The lifting handle of a pool robot is a hollow crossbar between two arms. Design the arm, one piece for left and right, 12,000 a year. x is from the robot's centre; z runs from the pivot toward the grip.

- Pivot pin: round, 10.7 mm tapering to 10.4 mm, from x = 193 to 206. A 4.2 mm screw with a 14 mm washer closes its end; the arm must swing freely.
- Crossbar: its open end lies at x = 202. It is an oval centred at z = 236, 125 mm along z and 106 mm across, with walls under 3 mm. The arm closes and centres it.
- An 8 mm tie rod inside the bar ends at x = 198, z = 270, tapped M4. It draws both arms on.
- The bar's end holds foam. Water must run in and out round it.

Lifting pulls each arm with 150 N along z. At the ends of its swing the arm lies on a shelf 23 mm from the pivot's axis. Chlorinated water, sun.

Each arm links pivot and crossbar, and plugs the bar's end. ASA bears sun and pool water. All its features open sideways, so a plain two-part mould makes it, and being symmetrical fore and aft it fits both sides.

The arm is a channel with 2.5 mm walls, open toward the robot, with three cross ribs. The pull acts about 18 mm beside the channel's centre. Near the pivot that gives 2,760 N mm / 720 mm³, plus 0.8 MPa of tension: under 5 MPa in the channel there. The weak spot is the hub's root: the hub stands on the channel's 2.5 mm outer face alone, and the pin pulls it 25 mm from that face. Taken as a disc clamped 15 mm from the axis, the face bears about 0.47 × 150 N × 25 mm / (15 mm × (2.5 mm)²) = 19 MPa. ASA yields at some 45 MPa, so it holds, with a margin of little over two.

The hub's bore tapers like the pin and leaves 0.15 mm all round. A recess takes washer and screw.

Higher up, the arm widens into an oval lid with a spigot that enters the bar and centres it. A boss at z = 270 seats on the tie rod's end, with its screw sunk from outside. Five 6 mm holes let water in and out round the foam.

The part in CadQuery (millimetres):

```python
"""Handle arm."""

import math
import cadquery as cq

WALL, THIN_WALL = 3, 2.5
DRAFT = 1
PIN_DRAFT = 0.6
THIN_CORNER_R = 1.2
ROOT_R = 0.8
CLEAR_42 = 4.5
PLAY = 0.3
AXLE_X = 198
PIVOT_D = 11
PIVOT_END = 206
GRIP_Z, BAR_X, ARM_HUB_X = 270, 202, 194
FLOAT_ROWS = [(56, 269, 20, 18), (85, 257, 33, 28), (110, 248, 44, 37), (140, 241, 54, 45), (170, 238, 59.5, 50), (BAR_X, 236, 62.5, 53)]
ARM_SEAM_Z = 170
ARM_PORTS, ARM_PORT_D = [(i * 31, 236 + j * 30) for i in (-1, 1) for j in (-1, 1)] + [(0, 283)], 6  # flood and drain the handle round its foam
ARM_ROWS = [(-22, 226, 16), (30, 227, 18), (110, 228, 21), (190, 227, 25), (245, 222, 24), (295, 213, 17)]  # z, outer x, half width


def outline(corners):
    """A closed wire of lines and corner arcs."""
    points = [cq.Vector(u, v, 0) for u, v, _ in corners]
    ends = []
    for k, (p, (_, _, r)) in enumerate(zip(points, corners)):
        back = (points[k - 1] - p).normalized()
        onward = (points[(k + 1) % len(points)] - p).normalized()
        half = math.acos(max(-1, back.dot(onward))) / 2
        reach = r / math.tan(half)
        middle = p + (back + onward).normalized() * (r / math.sin(half) - r)
        ends.append((p + back * reach, middle, p + onward * reach, r))
    edges = []
    for (start, middle, end, r), following in zip(ends, ends[1:] + ends[:1]):
        if r:
            edges.append(cq.Edge.makeThreePointArc(start, middle, end))
        edges.append(cq.Edge.makeLine(end, following[0]))
    return cq.Wire.assembleEdges(edges)


def loft(sections, ruled=False):
    return cq.Workplane(obj=cq.Solid.makeLoft(sections, ruled))


def lean_in(length, draft):
    return abs(length) * math.tan(math.radians(draft))


def prism(start, end, w, z0, z1, draft, r=0):
    """A rectangle of half width w, extruded along x from start to end; it narrows by the draft."""
    sections = []
    for x, t in ((start, 0), (end, lean_in(end - start, draft))):
        c = r and max(r - t, 0.3)
        wire = outline([(-w + t, z0 + t, c), (w - t, z0 + t, c), (w - t, z1 - t, c), (-w + t, z1 - t, c)])
        sections.append(wire.moved(cq.Location(cq.Plane((x, 0, 0), (0, 1, 0), (1, 0, 0)))))
    return loft(sections, ruled=True)


def pin(start, end, d, z=0, draft=PIN_DRAFT):
    """A boss or hole along x, of diameter d at start; it narrows by the draft."""
    direction = cq.Vector(math.copysign(1, end - start), 0, 0)
    return cq.Solid.makeCone(d / 2, d / 2 - lean_in(end - start, draft), abs(end - start), cq.Vector(start, 0, z), direction)


def inside_corners(part, where):
    """The sharp inside corners of a piece, as far as their middles lie where asked."""
    solid = part.val()
    normals, corners = {}, []
    for face in part.faces().vals():
        for edge in face.Edges():
            if edge.Length() < 0.01:
                continue
            middle = edge.positionAt(0.5)
            if not where(middle):
                continue
            normal = face.normalAt(middle)
            first = normals.setdefault(edge.hashCode(), normal)
            # above one face and below the other is material only at an inside corner
            if first.cross(normal).Length > 0.5 and solid.isInside(middle + (first - normal) * 0.05):
                corners.append(edge)
    return corners


def oval(x, z, high, deep):
    """An oval section of the handle, across x; high and deep are its half sizes along z and y."""
    centre, normal, up = cq.Vector(x, 0, z), cq.Vector(1, 0, 0), cq.Vector(0, 0, 1)
    return cq.Wire.assembleEdges([cq.Edge.makeEllipse(high, deep, centre, normal, up, a, a + 180) for a in (25, 205)])


def arm_channel(inset):
    sections = []
    for z, x, w in ARM_ROWS:
        x, w = x - inset, w - inset
        wire = outline([(BAR_X - inset, -w, 0), (x, -w + 1.2, 6 - inset), (x, w - 1.2, 6 - inset), (BAR_X - inset, w, 0)])
        sections.append(wire.moved(cq.Location((0, 0, z))))
    return loft(sections)


def reach(inset, z0, z1):
    return prism(BAR_X - 3, 232, 30, z0 + inset, z1 - inset, DRAFT, 24 - inset)


_, z, a, b = FLOAT_ROWS[-1]
arm = arm_channel(0).intersect(reach(0, -17, 290))
arm = arm.union(loft([oval(BAR_X + x, z, a - t, b - t) for x, t in ((0, 0), (5, 1.5), (9, 7))]))
outer, inner = (
    loft([oval(BAR_X - WALL, z, a - t, b - t), oval(230, z, a - t + s, b - t + s)], ruled=True)
    for t, s in ((2.7, 0.4), (5.5, -0.4))
)
rooms = arm_channel(THIN_WALL).intersect(reach(THIN_WALL, -17, 290)).cut(outer.cut(inner))
arm = arm.cut(rooms).cut(loft([oval(BAR_X, z, a - 5.8, b - 5.8), oval(BAR_X + 6.5, z, a - 8, b - 8)], ruled=True))

# spigot into the float, ribs, hub and screw bosses
spigot = [
    loft([oval(BAR_X, z, a - t, b - t), oval(BAR_X - 4, z, a - t - s, b - t - s)], ruled=True)
    for t, s in ((2.95, 0.8), (5.4, -0.1))
]
arm = arm.union(spigot[0].cut(spigot[1]))
for v, w in ((45, 22), (90, 24), (135, 26)):
    arm = arm.union(prism(226, BAR_X + 2, w, v - 0.9, v + 0.9, PIN_DRAFT).intersect(arm_channel(1)))
hub = (
    cq.Workplane("XZ")
    .polyline([(225, 0), (225, 10.6), (PIVOT_END - 3, 10.3), (PIVOT_END - 3.5, 8.5), (ARM_HUB_X, 8.4), (ARM_HUB_X, 0)])
    .close()
    .revolve(360, (0, 0, 0), (1, 0, 0))
)
arm = arm.union(hub).union(pin(217, AXLE_X, 14, GRIP_Z))

arm = arm.newObject(
    inside_corners(arm, lambda p: p.x > BAR_X + 4 and p.z < ARM_SEAM_Z or abs(p.x - BAR_X - 6.5) < 0.01)
).fillet(ROOT_R)
arm = arm.newObject(
    inside_corners(arm, lambda p: BAR_X + 7 < p.x and ARM_SEAM_Z < p.z < z - a + 15)
).fillet(THIN_CORNER_R)
arm = arm.newObject(
    inside_corners(arm, lambda p: abs(p.x - BAR_X - 9) < 0.01 and abs(p.z - z) < 20)
).fillet(THIN_CORNER_R)

arm = (
    arm.cut(pin(PIVOT_END - PLAY, 230, 15, draft=-DRAFT))
    .cut(pin(PIVOT_END, ARM_HUB_X - 1, PIVOT_D - 0.3, draft=-PIN_DRAFT))
    .cut(pin(ARM_HUB_X - 0.1, ARM_HUB_X + 0.7, PIVOT_D + 1.4, draft=45))
)
screw_hole = cq.Workplane("YZ", origin=(AXLE_X - 1, 0, GRIP_Z)).circle(CLEAR_42 / 2).extrude(210 - (AXLE_X - 1))
arm = arm.cut(pin(AXLE_X + WALL, 230, 8.4, GRIP_Z, -PIN_DRAFT)).cut(screw_hole)
ports = cq.Workplane("YZ", origin=(BAR_X + 3, 0, 0)).pushPoints(ARM_PORTS).circle(ARM_PORT_D / 2).extrude(230 - (BAR_X + 3))
arm = arm.cut(ports)
seam = cq.Workplane("XY", origin=(BAR_X - 2, 0, ARM_SEAM_Z)).box(235 - (BAR_X - 2), 70, 1.4, centered=(False, True, True))
arm = arm.cut(seam.cut(arm_channel(0.6)))

result = arm
```
